- Drives the staples in a small stapler, and latches its lid shut.
- Lid: web underside 6.6 mm above the hinge axis, ending 56 mm ahead of it; 13.6 mm wide inside; 2 mm rivets at 42 mm, 3.1 mm either side.
- Magazine, in its own frame from the same axis: channel 9.7 mm wide, front face at 55 mm. Staples 9.4 mm wide, crowns up to 2.8 mm above the axis.
- The lid stands 11° above the magazine at rest and 4.5° at the end of the stroke. There the blade must be upright, its tip 2.9 mm below the axis, and the magazine's cheeks (9.7 mm inside, 11.3 mm outside, 47.9 to 51.9 mm, tops 10 to 10.3 mm up) stop it.
- Cheek bumps: 0.45 mm high, at 50.4 mm, 7.55 mm up.
- Two cover tongues, 1.4 mm wide and 2.7 mm off centre, cross the blade 4.8 to 5.6 mm up and stop its return; a 1.8 mm foot ends just behind the blade, on the centre line.
- A feed spring hooks on at 52 mm, 4.3 mm above the axis in the lid's frame.
- Force 150 N. Life 20,000 staples. 20,000 a year.

I make blade, stops, latches and spring hook from one 0.4 mm strip, so one pair of rivets places them all. The bend above the blade sees about 530 MPa at 150 N, and the edge must shear 20,000 staples. That calls for 420 stainless, formed soft with 0.6 mm bend radii, then hardened and tempered.

The blade is 9.2 mm wide with 0.2 mm corner radii that find the channel. Three windows, 1.8 mm wide, face the tongues and foot, and the tongues pass through; the outer sills, 1.5 mm above the tip, meet the tongues and end the return with the tip clear of the crowns. They leave 3.8 mm of metal, which buckles only at about 216 N.

Bent to stand upright, the blade sits 0.1 mm behind the channel's front face, and its rear face, at 54.5 mm, is level with the second of the 0.5 mm staples, so it can catch both. I therefore bend it 1° less, which sets its free tip 0.24 mm further forward: the blade then hugs the front face, with the rear of its tip at 54.6 mm, and meets only the first staple.

Wings beside the blade lie flat under the web and land on the cheeks. The latches reach down outside the cheeks to knees with 25° flanks, which slip over the bumps both ways. The hook is lanced from the middle.

The part in FreeCAD (millimetres):

```python
"""Driver."""

import FreeCAD as App
import Part
from FreeCAD import Vector
from math import cos, radians, sin, tan


def turned(y, z, angle):
    """A point swung up about the pin."""
    a = radians(angle)
    return y * cos(a) - z * sin(a), y * sin(a) + z * cos(a)


X, Y, Z = Vector(1, 0, 0), Vector(0, 1, 0), Vector(0, 0, 1)
SHEET = 0.8  # the lid, called the arm here
STRIP, STRIP_R = 0.4, 0.6  # driver
ARM_TILT = 12.5
MAG_TILT = 1.5
STROKE = 6.5
LIFT = ARM_TILT - MAG_TILT
END_TILT = LIFT - STROKE  # of the arm over the magazine at the end of the stroke
RIVET_HOLE = 2.1
DRIVER_RIVETS = [(-3.1, 42), (3.1, 42)]
ARM_TOP = 7.4
ARM_FRONT = 56
WEB = ARM_TOP - SHEET
CHANNEL_X = 4.85
NOSE = 55
ROOT_X, DRIVER_REAR, BLADE_X, BLADE_Y, BLADE_TIP, TIP_R = 6.2, 38, 4.6, NOSE - 0.3, -2.9, 0.2
BLADE_SET = 1  # degrees bent less than upright, so that the blade hugs the channel's front face and meets only the first staple
BLADE_LEAN = END_TILT - BLADE_SET
WINDOW_XS, WINDOW_UP, WINDOW_SIZE = (-2.7, 0, 2.7), 5.2, (1.8, 7.4, 0.2)  # for the cover's tongues and foot, from the tip
CLAW_Y, CLAW_Z, CLAW_X, CLAW_TOE, CLAW_GAP, CLAW_REAR = 51.7, 3.4, 0.6, 1.6, 0.7, 46.3  # lanced hook for the feed spring
LATCH_YS, LATCH_X = (49.8, 51.8), 6.4  # two latches reach down outside the cheeks, and their knees spring under the bumps
ROOT_Z, UPRIGHT_TIP = WEB - STRIP / 2, turned(BLADE_Y, BLADE_TIP, -END_TILT)
BLADE_L = (ROOT_Z - UPRIGHT_TIP[1]) / cos(radians(END_TILT))
BEND_Y = UPRIGHT_TIP[0] + BLADE_L * sin(radians(END_TILT))
TIP = BEND_Y - BLADE_L * sin(radians(BLADE_LEAN)), ROOT_Z - BLADE_L * cos(radians(BLADE_LEAN))  # free
WING_X = LATCH_X - STRIP / 2 - STRIP_R
DRIVER_PATH = [(DRIVER_REAR, ROOT_Z), (BEND_Y, ROOT_Z), TIP]
DRIVER_ROOT = [(ROOT_X, DRIVER_REAR, 0), (ROOT_X, 46, 1), (WING_X, 48, 1)]
DRIVER_WING = [(WING_X, 53.5, 0.3), (BLADE_X, 53.5, 0.3)]
LATCH_PATH = [(CHANNEL_X, ROOT_Z), (LATCH_X, ROOT_Z), (LATCH_X, -2.5), (5.82, -3.75), (6.6, -5.4)]  # flanks of 25 degrees
CLAW_PATH = [(CLAW_Y + CLAW_TOE, ROOT_Z), (CLAW_Y, ROOT_Z), (CLAW_Y, CLAW_Z), (CLAW_Y + CLAW_TOE, CLAW_Z)]
CLAW_CUT = [(CLAW_X + CLAW_GAP, CLAW_Y + CLAW_TOE, 0.3), (CLAW_X + CLAW_GAP, CLAW_REAR, 0.3)]


def outline(corners, u_axis, v_axis, origin):
    """A polygon with rounded corners."""
    points = [origin + u_axis * u + v_axis * v for u, v, _ in corners]
    rounds = []
    for i, (_, _, radius) in enumerate(corners):
        corner = points[i]
        back = (points[i - 1] - corner).normalize()
        ahead = (points[(i + 1) % len(points)] - corner).normalize()
        half = back.getAngle(ahead) / 2
        start = corner + back * (radius / tan(half))
        middle = corner + (back + ahead).normalize() * (radius / sin(half) - radius)
        end = corner + ahead * (radius / tan(half))
        rounds.append((start, middle, end))
    edges = []
    for i, (start, middle, end) in enumerate(rounds):
        edges.append(Part.LineSegment(rounds[i - 1][2], start).toShape())
        if corners[i][2]:
            edges.append(Part.Arc(start, middle, end).toShape())
    return Part.Face(Part.Wire(edges))


def both_sides(half):
    """The corners of a symmetric outline, from those right of its middle."""
    return half + [(-u, v, r) for u, v, r in reversed(half)]


def bent(path, thickness=STRIP, radius=STRIP_R):
    """The corners of the section of a strip that is bent along a centre line."""
    points = [Vector(u, v, 0) for u, v in path]
    normals = [Vector(a.y - b.y, b.x - a.x, 0).normalize() for a, b in zip(points, points[1:])]
    left, right = [], []
    for p, m, n in zip(points, normals[:1] + normals, normals + normals[-1:]):
        miter = (m + n) * (thickness / 2 / (1 + m.dot(n)))
        bend = m.cross(n).z
        if abs(bend) < 1e-9:  # the strip's ends are square
            left_r, right_r = 0, 0
        elif bend > 0:
            left_r, right_r = radius, radius + thickness
        else:
            left_r, right_r = radius + thickness, radius
        left.append((p.x + miter.x, p.y + miter.y, left_r))
        right.append((p.x - miter.x, p.y - miter.y, right_r))
    return left + right[::-1]


driver = outline(bent(DRIVER_PATH), Y, Z, Vector(-ROOT_X, 0, 0)).extrude(Vector(2 * ROOT_X, 0, 0))
blank = outline(
    both_sides(DRIVER_ROOT + DRIVER_WING + [(BLADE_X, ARM_FRONT, 0)]), X, Y, Vector(0, 0, WEB)
).extrude(Vector(0, 0, -(WEB - TIP[1] + 1)))
driver = driver.common(blank)

# Blade: its round corners find the channel, and the sills of its windows end the return
tip_face = min(driver.Faces, key=lambda f: f.CenterOfMass.z)
driver = driver.makeFillet(TIP_R, [e for e in tip_face.Edges if e.BoundBox.XLength < TIP_R])
windows = []
for x in WINDOW_XS:
    corner = Vector(x - WINDOW_SIZE[0] / 2, WINDOW_UP - WINDOW_SIZE[1] / 2, -STRIP)
    window = Part.makeBox(WINDOW_SIZE[0], WINDOW_SIZE[1], 2 * STRIP, corner)
    window = window.makeFillet(WINDOW_SIZE[2], [e for e in window.Edges if e.BoundBox.ZLength > STRIP])
    windows.append(window.rotated(Vector(0, 0, 0), X, 90 - BLADE_LEAN).translated(Vector(0, *TIP)))
driver = driver.cut(windows)

openings = [outline(both_sides(CLAW_CUT), X, Y, Vector(0, 0, WEB - STRIP)).extrude(Vector(0, 0, 2 * STRIP))]
for x, y in DRIVER_RIVETS:
    openings.append(Part.makeCylinder(RIVET_HOLE / 2, 2 * STRIP, Vector(x, y, WEB - STRIP)))
driver = driver.cut(openings)

claw = outline(bent(CLAW_PATH), Y, Z, Vector(-CLAW_X, 0, 0)).extrude(Vector(2 * CLAW_X, 0, 0))

latch = outline(bent(LATCH_PATH), X, Z, Vector(0, LATCH_YS[0], 0)).extrude(Vector(0, LATCH_YS[1] - LATCH_YS[0], 0))
driver = driver.fuse([claw, latch, latch.mirror(Vector(0, 0, 0), X)]).removeSplitter()

result = driver
Part.show(result)
```
